In a spectrophotometer, a motor-driven flat strip pushes a ball on the end of an arm, and so turns the grating. The ball's distance from the arm's axis, nominally 80 mm, sets the wavelength scale. Distances below are from the ball's centre.

- The strip is hard spring steel and touches the ball 4 mm from its centre.
- Contact force: up to 8 N. The ball slides about 23 mm along the strip as the arm turns from -1 to 45 degrees, thousands of times, and must not wear flat.
- The arm's end face is 12 mm away. It has an M3 hole, threaded 9 mm deep, in line with the ball.
- An M3 lock nut, 2.4 mm thick, bears on that face.
- The distance must be adjustable in place, finely enough to bring 1,000 nm true within 1 nm.
- Needed: 1,200 a year, for rooms at 15 to 35 °C.

Ball and screw are one turned piece, so no joint can shift the ball after the scale is set.

A 4 mm radius pressed on a flat with 8 N touches over a circle of about 0.06 mm radius. The peak pressure is 1.5 x 8 / (π x 0.06²), about 1,060 MPa, which would dent soft stainless steel. Grade 420 can be hardened to carry it.

The M3 thread moves the ball 0.5 mm a turn. That is 0.5 / 80 = 0.6 % of the scale, or about 6 nm at 1,000 nm, so a sixth of a turn corrects 1 nm. A 1.5 mm cross hole in the 5 mm neck takes a pin to turn it.

The thread is 10 mm long: 6 mm in the arm, 2.4 mm in the nut and 1.6 mm free for screwing inward. At the nut's face the ball's force bends the thread's core with 8 N x 9.6 mm; over 1.34 mm³ that is 57 MPa.

The model, in build123d:

```python
"""Ball stud. Screwed in or out, it trims the arm's length and with it the wavelength scale."""

from build123d import *

BALL_R = 4
Y = Vector(0, 1, 0)
Z = Vector(0, 0, 1)
CUT = Mode.SUBTRACT
DOWN = (Align.CENTER, Align.CENTER, Align.MAX)


def facing(way, x=0, y=0, z=0):
    """A place whose z points the given level way, and whose y points up."""
    return Plane((x, y, z), Z.cross(way), way).location


def drill(d, depth, *places):
    with Locations(*places):
        Cylinder(d / 2, depth, align=DOWN, mode=CUT)


def turned(*profile):
    """A solid of revolution about z from (radius, z) corners."""
    with BuildPart() as part:
        with BuildSketch(Plane.XZ):
            Polygon(*profile, align=None)
        revolve(axis=Axis.Z)
    return part.part


with BuildPart() as stud:
    Sphere(BALL_R)
    add(turned((0, 0), (2.5, 0), (2.5, 7), (1.5, 7), (1.5, 17.6), (1.1, 18), (0, 18)))
    drill(1.5, 6, facing(Y, 0, 3, 5.2))  # for a tommy pin

result = stud.part
```
